Glue cartridges are emptied by air at 0.6 MPa inside a holder. You design its tube. The lower end is zero.

The cartridge measures up to 49.6 mm across, and its top edge stands about 225 mm above zero. Operators lift it out by hand, in gloves.

At the bottom a plug screws in with M52 x 1.5, from 2.5 to 9 mm. Below its thread it has an O-ring, 50 x 1.5, in a groove 50.2 mm in diameter between 0.4 and 2.5 mm. A split clamp bored 55.04 mm grips the outside over the first 13 mm. At the top a hand-turned cap screws on with M55 x 1.5 and presses a 50 x 2 O-ring on the end face.

The holder rides on a fast head, so mass counts. Three hundred a year.

Drawn 6061 tube, 55 mm outside and 50 mm inside, already has both working diameters: the cartridge slides in with 0.4 mm to spare and the clamp fits outside. Only the ends are turned and threaded, then the tube is anodised black.

At 208 mm long, the tube lets the cartridge stand about 17 mm out of it, enough for gloved fingers.

The top has 16 mm of M55 thread outside. At the bottom, the M52 thread begins above a smooth land of 52.5 mm. The land is wider than the plug's thread, which therefore passes without scratching the sealing surface. It squeezes the O-ring by 23%. The mouth opens to 53.3 mm to lead the ring in.

The land is the thinnest wall under pressure, at 1.25 mm. Its hoop stress is 0.6 × 52.5/(2 × 1.25) = 12.6 MPa, low for this alloy.

CAD program (CadQuery, mm):

```python
"""Holder tube."""

import cadquery as cq

TUBE_D = 55
TUBE_BORE = 50
TUBE_L = 208
PLUG_THREAD = 52
PLUG_L = 9
LAND_D = 52.5
LAND_L = 2.6
LAND_LEAD_IN = (0.8, 0.7)


def lathe(corners):
    """Revolves (diameter, z) corners about z."""
    profile = cq.Workplane("XZ").polyline([(d / 2, z) for d, z in corners]).close()
    return profile.revolve(360, (0, 0, 0), (0, 1, 0))


def tube_mouth():
    wider, long = LAND_LEAD_IN
    return [(LAND_D + wider, 0), (LAND_D, long), (LAND_D, LAND_L)]


tube = lathe(
    [
        *tube_mouth(),
        (PLUG_THREAD, LAND_L),
        (PLUG_THREAD, PLUG_L + 4),
        (TUBE_BORE, PLUG_L + 4),
        (TUBE_BORE, TUBE_L),
        (TUBE_D - 1, TUBE_L),
        (TUBE_D, TUBE_L - 0.5),
        (TUBE_D, 0),
    ]
)

result = tube
```
